An M24 × 60 bolt locks a sliding bar inside a square steel tube, on the track tensioner of a crawler carrier. This piece gives the bolt its thread.

- Datum: the tube's outer face. The side plate's inner face is parallel to it, 39 mm away.
- The tube is 60 mm square with 8 mm corner radii and has a 25 mm hole for the bolt. The side plate's hole is 26 mm, on the same axis.
- The bolt's tip presses on the bar inside the tube.
- When the wheel is pushed sideways, the bar presses back along the bolt with up to 12.5 kN, besides the tightening force.
- The bolt is loosened and tightened at every tension check, in mud and water.
- Two per machine, 300 a year.

A nut behind the side plate could not be reached, so the thread runs through a solid piece that bridges the gap and is welded to tube and plate. It also ties the two together where the bolt pushes them apart.

It is a 39 mm length of 45 mm round S355 bar, sawn, drilled and tapped M24 throughout. All 39 mm of thread engage, 1.6 times the bolt's diameter, which suits a thread that is used often and gets dirty. The 12.5 kN is small for it.

The wall outside the thread is 10.5 mm. The 45 mm diameter about fills the tube's 44 mm flat, and overlaps the side plate's hole by 9.5 mm all round for the weld.

The part in FreeCAD (millimetres):

```python
"""Slide boss. Between socket and side plate; it takes the bolt that clamps the slider."""

import FreeCAD as App
import Part
from FreeCAD import Vector

TRACK_X = 300
PLATE_X = 370
SLIDE_BOLT = (24, 60)
SLIDE_BOSS_D = 45
SOCKET = 60
TUBE_WALL = 4
SLIDER = 50
SOCKET_SHIFT = (SOCKET - SLIDER) / 2 - TUBE_WALL  # outward, so that the slide bolt clamps the slider on the inner wall in line with the track
SOCKET_FACE = TRACK_X + SOCKET_SHIFT + SOCKET / 2
SLIDE_BOSS_L = PLATE_X - SOCKET_FACE
outside = SLIDE_BOSS_D
bore = SLIDE_BOLT[0]
length = SLIDE_BOSS_L

boss = Part.makeCylinder(outside / 2, length)
hole = Part.makeCylinder(bore / 2, length)

result = boss.cut(hole)
Part.show(result)
```
